- Job: take the drive off a small DC motor in a toy and turn a belt at 6,000 rpm, with 0.6 mN m.
- Motor shaft: 2 mm, with a straight knurl whose crests stand at 2.17 mm. It ends 9.5 mm from the motor's front face, which is the datum.
- A 6 mm boss on that face stands 1.6 mm high and doesn't turn.
- Belt: square rubber, 1 x 1 mm, its middle 6.3 mm from the datum.
- The driven pulley measures 18 mm across the belt's middle and must turn at a third of the motor's speed.
- Fixed posts stand beside the pulley: stay within 5.5 mm of the axis, and within 9.5 mm of the datum.
- The belt must stay on when it slips.
- Quantity: 200,000 a year.

A third of the speed needs a third of 18 mm, so the belt's middle runs on 6 mm and the groove's floor is 5 mm across. At 3 mm radius the belt pulls only 0.6 / 3 = 0.2 N net, so grip on the shaft matters more than strength.

I mould it in acetal, which slides well when the belt slips. The groove is 1.2 mm wide at its floor and opens to 1.8 mm. Its rims are 8 mm across and stand 0.5 mm above the belt, so a slipping belt stays in.

The groove section is only 3.4 mm wide. A 4.6 mm collar adds 2 mm towards the motor and makes the bore 5.4 mm long, yet stays 1 mm clear of the fixed boss. The bore is 1.97 mm, so the knurl's crests bite into it. Both mouths are chamfered for pressing.

The model, in OpenSCAD:

```openscad
// Motor pulley. z runs along the shaft, away from the motor; z = 0 lies 2 mm in front of the motor's front face.

$fn = 96;

PRESS_D = 1.97;  // on a straight knurl, whose crests stand at 2.17
SMALL_PULLEY_D = 6;
BELT_T = 1;
BELT_X = 4.3;
SHEAVE_HALF = 1.7;
eps = 0.01;

// A pulley for the square belt, d across the belt's middle.
module sheave(d) {
    root = (d - BELT_T) / 2;
    rim = d / 2 + 1;
    half = BELT_T / 2 + 0.1;
    translate([0, 0, BELT_X])
        rotate_extrude()
            polygon([
                [0, -SHEAVE_HALF], [rim, -SHEAVE_HALF],
                [rim, -half - 0.3], [root, -half],
                [root, half], [rim, half + 0.3],
                [rim, SHEAVE_HALF], [0, SHEAVE_HALF]
            ]);
}

// A bore with a lead-in at both mouths.
module bore(d, z0, z1) {
    r = d / 2;
    rotate_extrude()
        polygon([
            [0, z0 - eps], [r + 0.3 + eps, z0 - eps], [r, z0 + 0.3],
            [r, z1 - 0.3], [r + 0.3 + eps, z1 + eps], [0, z1 + eps]
        ]);
}

difference() {
    union() {
        sheave(SMALL_PULLEY_D);
        translate([0, 0, BELT_X - SHEAVE_HALF - 2])
            cylinder(d = 4.6, h = SHEAVE_HALF + 2);
    }
    bore(PRESS_D, BELT_X - SHEAVE_HALF - 2, BELT_X + SHEAVE_HALF);
}
```
